Two of these posts hold a satellite antenna above the battery packs of a survey drone. They stand 48 mm apart on a 3 mm tray, and a 3 mm bridge plate lies on top of them; the bridge's underside is 95 mm above the tray's top face. Both plates have 3.4 mm holes on the posts' axes. Antenna and bridge weigh about 0.13 kg, with their middle 111 mm above the tray. Allow for a sideways knock of 15 N there when packs are changed. The antenna's case also holds the compass, so nothing magnetic may stand close to it, and thin cables are tied along the posts. The yearly need is 120.

The compass rules out ordinary steel, so each post is 6061 aluminium, turned from 8 mm bar. Its length of 95 mm sets the antenna's height directly, with no spacers.

The knock makes 15 N x 111 mm = 1.7 N m, or 0.83 N m for each post. At the threaded end, the weakest section, that gives about 17 MPa, far below what the alloy bears. The 8 mm diameter also leaves 2.5 mm of wall round an M3 thread and a broad shoulder for the plates to sit on.

Both ends are the same: M3, 8 mm deep, with the tap drill running 1 mm further, and a 0.3 mm chamfer. The post can therefore go in either way up. It is round and plain along its length, so cable ties find no sharp edge.

The part in CadQuery (millimetres):

```python
"""Mast post."""

import cadquery as cq

PITCH = {2.5: 0.45, 3: 0.5, 4: 0.7, 5: 0.8, 6.35: 1.27}
ARM_Z = 672  # arm axes above the floor
BLOCK = 54  # gap between the frame's two plates
PLATE_T = 3  # tray, bridge and frame plates; the give of the frame's cotton phenolic keeps the arms' sway slower than the rotors, so no stiffer sheet may replace it there
ROOF_Z = ARM_Z + BLOCK / 2
TOP_Z = ROOF_Z + PLATE_T
SPACER_H = 4
TRAY_Z = TOP_Z + SPACER_H
CAGE_Z = TRAY_Z + PLATE_T
ANTENNA_Z = 807


def tapped(body, face, d, depth):
    """Blind threads; the tap drill runs two pitches further."""
    return (
        body.faces(face).workplane()
        .hole(d, depth)
        .faces(face).workplane()
        .hole(d - PITCH[d], depth + 2 * PITCH[d])
    )


POSTS = {  # diameter, length, thread, thread depth
    "mast_post": (8, ANTENNA_Z - PLATE_T - CAGE_Z, 3, 8),
}


def post(d, length, thread, depth):
    rod = cq.Workplane("XY").circle(d / 2).extrude(length).edges("%CIRCLE").chamfer(0.3)
    rod = tapped(rod, ">Z", thread, depth)
    return tapped(rod, "<Z", thread, depth)


result = post(*POSTS["mast_post"])
```
